Water for a washing drone comes up a ground hose and has to pass from a quick coupler, through a bracket, to the hose on board: 12 L/min at up to 200 bar. The bracket is 3.04 mm sheet with a 13.5 mm hole and a 2.03 mm bonded seal on each face; beyond it the coupler has a G 1/4 female thread 14 mm deep, and on the near side the hose's swivel nut is G 1/4 with a 60 degree cone. The ground hose's weight hangs on the bracket itself, spanners must be able to hold the part, and 200 a year are needed.

It is a double stud with a shoulder between, so it is turned from 19.05 mm hexagon bar; 20 mm of the hexagon stays as the spanner's grip and as the face that presses the seal. C360 brass cuts cleanly and doesn't rust.

The coupler's stud is 17 mm long. Bracket and two seals use 7.1 mm, which leaves 9.9 mm of thread in the coupler. The hose's stud is 12 mm long and has the 60 degree cone in its tip, so that joint needs no seal. Both threads end in a groove 11.2 mm across, so the nuts run fully home.

The bore is 4.5 mm, widened to 7 mm over the first 28 mm, which shortens the narrow part to about 16 mm. The weakest place is the groove round the wide bore: 200 bar on the thread's area pulls with 2.7 kN on 60 mm², or 45 MPa.

The part in FreeCAD (millimetres):

```python
"""Inlet fitting."""

import math
import FreeCAD as App
import Part
from FreeCAD import Vector

WATER_D = 4.5
G14 = 13.16
STUD_L, STUD_RELIEF, STUD_CONE_R = 12, (5.6, 2), 5.2  # G 1/4 stud with the 60 degree cone of ISO 8434-6
INLET_HEX = 19.05
INLET_BODY = 20
INLET_STUD = 17


def turned(profile):
    """A solid of revolution about z from (radius, z)."""
    points = [Vector(r, 0, z) for r, z in profile]
    face = Part.Face(Part.makePolygon(points + points[:1]))
    return face.revolve(Vector(0, 0, 0), Vector(0, 0, 1), 360)


def stud(shoulder):
    """The outside of a hose stud that points down from that shoulder, from its tip on."""
    tip = shoulder - STUD_L
    relief_r, relief_w = STUD_RELIEF
    return [
        (G14 / 2 - 0.8, tip),
        (G14 / 2, tip + 0.8),
        (G14 / 2, shoulder - relief_w),
        (relief_r, shoulder - relief_w),
    ]


def stud_cone(shoulder):
    tip = shoulder - STUD_L
    return [(STUD_CONE_R, tip), (WATER_D / 2, tip + (STUD_CONE_R - WATER_D / 2) / math.tan(math.radians(30)))]


INLET_BORE = (7, 28)

top = INLET_BODY + INLET_STUD
relief_r, relief_w = STUD_RELIEF

corner_r = INLET_HEX / 2 / math.cos(math.radians(30))
corners = [
    Vector(corner_r * math.cos(math.radians(60 * i)), corner_r * math.sin(math.radians(60 * i)), 0)
    for i in range(6)
]
hexagon = Part.Face(Part.makePolygon(corners + corners[:1])).extrude(Vector(0, 0, INLET_BODY))

studs = turned([
    (0, -STUD_L),
    *stud(0),
    (relief_r, INLET_BODY + relief_w),
    (G14 / 2, INLET_BODY + relief_w),
    (G14 / 2, top - 1),
    (G14 / 2 - 1, top),
    (0, top),
])

bore_d, bore_depth = INLET_BORE
bore = turned([
    (0, -STUD_L),
    *stud_cone(0),
    (WATER_D / 2, top - bore_depth),
    (bore_d / 2, top - bore_depth),
    (bore_d / 2, top),
    (0, top),
])

fitting = hexagon.fuse(studs).cut(bore).removeSplitter()

result = fitting
Part.show(result)
```
